On each side of a rover, a lower wishbone bent from 22 mm tube needs a seat for its ball joint and for the foot of its damper.

Datum: the vehicle's centreline, the front axle's plane, and the underside of the tube.

- The tube forms a level U. Its bend has a 50 mm radius and reaches 268 mm out on the tube's axis.
- The ball joint's centre: 314 mm out, 6 mm ahead, 5 mm up. Its 25 mm housing is pressed in from below, up to a flange 11 mm under the centre. A circlip groove starts 6.4 mm above the flange.
- Two damper tabs, 30 mm wide, stand on top at 232 mm out, with 24 mm between them.
- Loads: 900 N up at the ball and 1,340 N down at the tabs in a bump; 1,420 N fore-and-aft at the ball in braking.
- Mud and stones. 20 a year, for left and right.

The joint's flange and groove leave room for 6 mm of metal, and the same 6 mm lies between the flange and the tube's underside. A flat plate welded under the bend therefore puts the ball at its height without a machined boss.

Past the bend, the plate stands out 35 mm to the ball. There it is 76 mm wide: 900 × 35 mm gives 31.5 N m and 69 MPa. Braking adds 9 MPa, because it bends the plate edgewise. S355 has ample reserve.

The inner edge is 116 mm wide, so the plate lies under both legs of the U and also closes the space between them, where the damper tabs stand. It tapers toward the ball and keeps 7.5 mm of metal at the tip of the hole.

It is laser cut and tumbled, and the hole is reamed after welding for the press fit. Being flat, the same piece turned over serves the other side.

CAD program (CadQuery, mm):

```python
"""Lower ball plate, as it lies on the right side.

x runs outward from its inner edge, 212 mm from the vehicle's centreline; y runs forward from the front axle's plane;
z runs up from its own underside, 6 mm below the tube's. The height in LOWER_BALL is from the floor.
"""

import cadquery as cq

LOWER_BALL = (314, 6, 189)
BALL_HOUSING_D = 25
BALL_PLATE_T = 6


def ball_plate(ball, back, half):
    x, y = ball[0] - back, ball[1]
    points = [(0, -half), (14, -half), (x + 20, y - 17), (x + 20, y + 17), (14, half), (0, half)]
    return (
        cq.Workplane("XY")
        .polyline(points)
        .close()
        .extrude(BALL_PLATE_T)
        .edges("|Z and (not <X) and (not >X)")
        .fillet(10)
        .edges("|Z and <X")
        .fillet(4)
        .edges("|Z and >X")
        .fillet(18)
        .faces(">Z")
        .workplane(origin=(x, y, 0))
        .hole(BALL_HOUSING_D)
    )


LOWER_PLATE_X = 212


def make_lower_ball_plate():
    return ball_plate(LOWER_BALL, LOWER_PLATE_X, 58)


result = make_lower_ball_plate()
```
